Behind a 150 mm long press brake holder, out of the operator's reach, this piece clamps a punch that is turned back to front, and keeps it from falling while slack. With heights up from the punch shoulder and depths back from the bend line, the holder's rear face and the tang's outer face both lie at depth 20; the tang is 30 mm high, with a groove 3 mm deep from height 4 to 12. Two M10 screws come through the holder at height 47.5, 22 mm to each side of the middle, end at depth 31.5 and pull 12.5 kN each, and two springs of 8 mm diameter push the piece off at the same height, 64 mm to each side. It may reach depth 40 when tight, must free the punch downward within 4 mm of travel, and 3,000 are made a year.

Both faces it presses on lie in one plane, so its heel and its land are ground together and the plate pulls up square. The heel bears on the holder at 73.5 to 79.5 mm, and the land on the tang at 12 to 26.5 mm. The screws sit about midway, so half of their 25 kN, about 12.5 kN, reaches the tang.

Between heel and land the plate is 14 mm thick. At the screws, 12,500 x 28.25 / (130 x 14² / 6) gives 83 MPa. The screws thread into the plate for 11 mm, so nothing stands out behind, and its back is at 34.5 mm.

A lip reaches 2.5 mm into the tang's groove. The slack punch hangs on it about 1 mm low and can slide out at the end. Backed off by 3.75 mm, the lip clears the tang.

The plate is milled from quenched and tempered 42CrMo4 bar, inner side first, and lip and land are induction hardened. Chamfers of 1.2 mm at the lip's ends lead in a sliding punch.

The model, in OpenSCAD:

```openscad
// Rear plate. x runs downward and is 0 at the punch shoulder, so heights are negative x;
// y runs along the holder from its middle, and z is the depth back from the bend line.

$fn = 96;
eps = 0.01;

M10 = 10;
TANG = 13;
SAFETY_X = -8;
SAFETY_W = 8;
SAFETY_DEPTH = 3;
LENGTH = 150;
SEAT = 7;  // depth of the tang's inner face
LAND = SEAT + TANG;  // depth of the tang's outer face and the holder's rear face, on which land and heel lie flat
ROW_X = -47.5;
REAR_Y = 22;
REAR_SCREWS = [for (side = [-1, 1]) [ROW_X, side * REAR_Y]];
PLATE_EDGE = 0.8;
REAR_OUT = 34.5;
REAR_TOP = -79.5;
REAR_TIP = -3;
REAR_BEVEL_X = -28;
REAR_BEVEL = 20;
HEEL_X = -73.5;
REAR_LAND_X = -27;
REAR_IN = LAND + 0.5;  // the relief between them
LIP_X = SAFETY_X - SAFETY_W / 2 + 1;
LIP_Z = LAND - SAFETY_DEPTH + 0.5;
LIP_W = 2.3;
LIP_LEAD = 1.2;
RETURN_Y = 64;
REAR_RETURNS = [for (side = [-1, 1]) [ROW_X, side * RETURN_Y]];  // in line with the screws: they lift the plate square
RETURN_HOLE = 9;
SPRING_SEAT = 1;

// The outer side of a plate's section, from its chamfered tip to the start of its bevel.
function nose(outer, start, angle, tip) =
    let (x = tip - PLATE_EDGE * cos(angle),
         z = outer - (x - start) * tan(angle))
    [[tip, z - (tip - x) * tan(45 + angle)], [x, z], [start, outer]];

ramp = REAR_TIP - LIP_X - LIP_W;

module section() {
    polygon(concat(
        [[REAR_TOP + PLATE_EDGE, REAR_OUT], [REAR_TOP, REAR_OUT - PLATE_EDGE],
         [REAR_TOP, LAND], [HEEL_X, LAND], [HEEL_X, REAR_IN], [REAR_LAND_X, REAR_IN],
         [REAR_LAND_X + REAR_IN - LAND, LAND], [LIP_X, LAND], [LIP_X, LIP_Z],
         [LIP_X + LIP_W, LIP_Z], [REAR_TIP, LIP_Z + ramp]],
        nose(REAR_OUT, REAR_BEVEL_X, REAR_BEVEL, REAR_TIP)));
}

// Cutter for a chamfer on an edge along x, with the material towards -y and -z.
module edge_cutter(size, length) {
    rotate([-45, 0, 0])
        translate([-size, -size, -size / sqrt(2)])
            cube([length + 2 * size, 2 * size, 2 * size]);
}

// The edges of the outer face and the bevel at one end of the plate; section() has the top edge's chamfer.
module outer_rim() {
    translate([REAR_TOP, LENGTH / 2, REAR_OUT])
        edge_cutter(PLATE_EDGE, REAR_BEVEL_X - REAR_TOP);
    translate([REAR_BEVEL_X, LENGTH / 2, REAR_OUT])
        rotate([0, REAR_BEVEL, 0])
            edge_cutter(PLATE_EDGE, (REAR_TIP - REAR_BEVEL_X) / cos(REAR_BEVEL));
}

// lead-ins for a punch that slides along
module lip_lead() {
    translate([LIP_X, LENGTH / 2, LIP_Z])
        mirror([0, 0, 1])
            edge_cutter(LIP_LEAD, REAR_TIP - LIP_X);
}

difference() {
    rotate([90, 0, 0])
        linear_extrude(LENGTH, center = true)
            section();

    for (end = [0, 1])
        mirror([0, end, 0]) {
            outer_rim();
            lip_lead();
        }

    for (p = REAR_SCREWS)
        translate([p[0], p[1], REAR_IN - 1])
            cylinder(d = M10, h = REAR_OUT - REAR_IN + 2);

    for (p = REAR_RETURNS)
        translate([p[0], p[1], REAR_IN - eps])
            cylinder(d = RETURN_HOLE, h = SPRING_SEAT + eps);
}
```
